Units such as a 62 kg oil tank, a cooler and the driver's seat are bolted to 4.76 mm steel decks with M8 bolts, and nobody can hold a nut on the far side. This part gives each bolt its thread. Under a deck it lies behind a 9 mm hole, and the bolt reaches 9.2 mm past the sheet. At three places it lies on the outside of a closed steel tube instead, where the bolt reaches only 8 mm past the bracket and must not touch the tube. The worst share is a quarter of the seat with its belted driver, 135 kg, tripled for bumps: about 1 kN. The decks are painted steel, outdoors. One vehicle takes 25, so 50 are needed a year.

The thread has to be as long as the bolt can use, and the part has to stay put while the bolt is turned. I make it a plate of S235, which welds to the steel decks and tubes without trouble.

At 9.53 mm thick it takes the whole 9.2 mm of bolt, more than one diameter. On the closed tubes the 8 mm bolt end stays 1.5 mm clear of the wall, so the same piece serves everywhere.

It is 38 mm square. Round the deck's 9 mm hole that leaves 14.5 mm of land on each side, and the weld runs well away from the thread. The corners are rounded by 4 mm. The outline is laser-cut, and the hole is then drilled and tapped M8.

The part in CadQuery (millimetres):

```python
"""Nut plate."""

import cadquery as cq

T10 = 9.53
NUT_PLATE = 38  # tapped M8, welded under the engine deck and the cab floor

thickness = T10
round_by = 4
diameter = 8

plate = (
    cq.Workplane("XY")
    .rect(NUT_PLATE, NUT_PLATE)
    .extrude(thickness)
    .edges("|Z")
    .fillet(round_by)
    .faces(">Z")
    .workplane(origin=(0, 0, thickness))
    .hole(diameter)
)

result = plate
```
